When a rover's motors brake, a resistor behind the chassis front wall turns the surplus into heat. This part takes that heat to the outside air.

Requirements, measured from the midpoint between its two screws:

- It sits on the flat outer face of the wall. Two M3 x 10 screws come from inside at ±28.5 mm, through 5 mm of resistor foot and wall.
- The wall is flat down to 11 mm below the screws, then bends away.
- A cowl begins 12 mm above the screws. Its lower edge reaches 33 mm forward, and the part should stay behind that edge. Loops hang from the cowl at 63 mm to either side.
- Heat: single bursts of 60 J, as the body sinks from full height; about 3 W on average.
- Still air, rain, mud and knocks from grass.
- Quantity: 40 a year.

Still air asks for upright fins with wide gaps. Ten fins, 2.5 mm thick at 9.5 mm pitch, leave gaps of 7 mm, which also let mud out. The block is 88 mm wide, 22 high and 27 deep, so it fits between the wall's bend and the cowl and stays behind the cowl's edge.

The fins and the base between them have about 0.011 m² of surface. The cowl roofs the gaps 1 mm above the fins, so warm air must turn and leave forward, which may halve the usual 8 W/m²K. At 4 W/m²K the part sheds 0.044 W/K, and 3 W would warm it by some 70 K if it stood alone. The wall helps: it is 3 mm aluminium sheet and runs on as the chassis floor, with about 0.03 m² open to the air below. At 5 W/m²K that sheds another 0.15 W/K, so 3 W warms the part by some 20 K, the drop along the sheet included. The part's 62 g store 56 J/K, so a burst of 60 J adds only about 1 K.

The base is 6 mm thick, and the screws reach 5 mm into its M3 threads. Both threads lie midway between two fins.

Milled from a 6061-T6 block in two set-ups and painted. At 40 a year an extrusion die would not pay.

The part in CadQuery (millimetres):

```python
"""Heat sink."""

import cadquery as cq

SINK_H = 22
SINK_BASE = 6
SINK_DEPTH = 27
FINS = 10
FIN_T = 2.5
FIN_PITCH = 9.5
SINK_SCREW_Y = 28.5
SIDES = (-1, 1)

SINK_W = (FINS - 1) * FIN_PITCH + FIN_T

sink = (
    cq.Workplane("XY")
    .box(SINK_W, SINK_H, SINK_BASE, centered=(True, True, False))
    .rarray(FIN_PITCH, 1, FINS, 1)
    .rect(FIN_T, SINK_H)
    .extrude(SINK_DEPTH)
    .pushPoints([(side * SINK_SCREW_Y, 0, SINK_BASE) for side in SIDES])
    .hole(3, SINK_BASE)  # M3
)

result = sink
```
